Behind a clear dome, in dry air, a 14 g pilot camera nods 45 degrees up and down. Design the bracket that carries its cradle and servo. The datum is the tilt axis, x, with z forward.

- Mounting face: a bulkhead at z = -40, with M3 threads at y = ±15.
- Cradle: 25.4 mm wide, centred on x = 0. A 3 mm pin, glued in, carries its -x side.
- Servo on the +x side, output on the tilt axis: case 22.8 x 12.2 mm, long side along z, reaching 6.1 mm ahead of the axis. Its ears rest on a face at x = 21.1, with 2.2 mm tapping screws at z = 8.6 and z = -19.2.
- Servo stall torque: 0.3 N m.
- 40 a year.

Two arms on one base hold both ends of the tilt axis in line, and a single print in PA12 gives pocket, arms and feet without a mould. The base is 4 mm thick and spreads to the two M3 screws.

The plain arm is 4 mm thick and stands 0.3 mm off the cradle. Its 3.3 mm hole leaves room for glue round the pin. The servo's arm is 7 mm thick, because the tapping screws cut their own thread there, in 1.7 mm holes. At stall they share 0.3 N m over 27.8 mm, which is only 11 N each.

The servo's pocket is 0.5 mm larger than the case both ways, for printing tolerance. This arm reaches 13 mm ahead of the axis, past the front screw, while the other stops at 10 mm.

The model, in CadQuery:

```python
"""Camera mount."""

import cadquery as cq

CLEAR = {2: 2.4, 2.5: 2.9, 3: 3.4, 4: 4.5, 5: 5.5, 6: 6.6}
SPIGOT = 24
TUBE_Y = (-224, 74)
BULKHEAD_T = 6
SPACER_SHORT = 39
TRAY_L = 195
TRAY_REAR = TUBE_Y[1] - SPIGOT - SPACER_SHORT - BULKHEAD_T
TRAY_FRONT = TRAY_REAR - TRAY_L
TILT_Y = -236
CAMERA_W = 19
CHEEK = 3
MOUNT_SCREW = 15
MOUNT_BASE = 4
SERVO_X = 23.6
SERVO_CASE = (22.8, 12.2)
SERVO_AXIS = 6.1
SERVO_EARS = (8.6, -19.2)
SERVO_EAR_T = 2.5

MOUNT_Z = TILT_Y - TRAY_FRONT + BULKHEAD_T
CHEEK_X = CAMERA_W / 2 + 0.2
SERVO_ARM_T = 7
SERVO_ARM = (SERVO_X - SERVO_EAR_T - SERVO_ARM_T, SERVO_X - SERVO_EAR_T)

left = -CHEEK_X - CHEEK - 0.3


def arm(x, thick, tip):
    """An upright arm from x to x + thick, with its rounded top at z = tip."""
    half = [(9, MOUNT_Z + 1), (12, -8), (12, tip)]
    profile = (
        cq.Sketch()
        .polygon([*half, *((-y, z) for y, z in reversed(half)), half[0]])
        .vertices(">Y")
        .fillet(9)
        .reset()
        .vertices(cq.selectors.BoxSelector((-13, -9, -1), (13, -7, 1)))
        .fillet(20)
        .reset()
    )
    return cq.Workplane("YZ", origin=(x, 0, 0)).placeSketch(profile).extrude(thick)


base_half = [(left - 4, 10), (-5, MOUNT_SCREW + 5), (5, MOUNT_SCREW + 5), (SERVO_ARM[1], 10)]
mount = (
    cq.Workplane("XY", origin=(0, 0, MOUNT_Z))
    .polyline(base_half + [(x, -y) for x, y in reversed(base_half)])
    .close()
    .extrude(MOUNT_BASE)
    .edges("|Z").edges("<X or >X").fillet(2)
    .edges("|Z").edges("<Y or >Y").fillet(3)
)
mount = mount.union(arm(left - 4, 4, 10)).union(arm(SERVO_ARM[0], SERVO_ARM_T, 13))

servo_window = cq.Workplane("XY").box(SERVO_ARM_T, SERVO_CASE[1] + 0.5, SERVO_CASE[0] + 0.5).translate(
    (sum(SERVO_ARM) / 2, 0, SERVO_AXIS - SERVO_CASE[0] / 2)
)
ear_holes = (
    cq.Workplane("YZ", origin=(SERVO_ARM[0], 0, 0))
    .pushPoints([(0, z) for z in SERVO_EARS])
    .circle(1.7 / 2)
    .extrude(SERVO_ARM_T)
)
pivot_hole = cq.Workplane("YZ", origin=(left - 4, 0, 0)).circle(3.3 / 2).extrude(4)
screw_holes = (
    cq.Workplane("XY", origin=(0, 0, MOUNT_Z))
    .pushPoints([(0, s * MOUNT_SCREW) for s in (-1, 1)])
    .circle(CLEAR[3] / 2)
    .extrude(MOUNT_BASE)
)

result = mount.cut(servo_window).cut(ear_holes).cut(pivot_hole).cut(screw_holes)
```
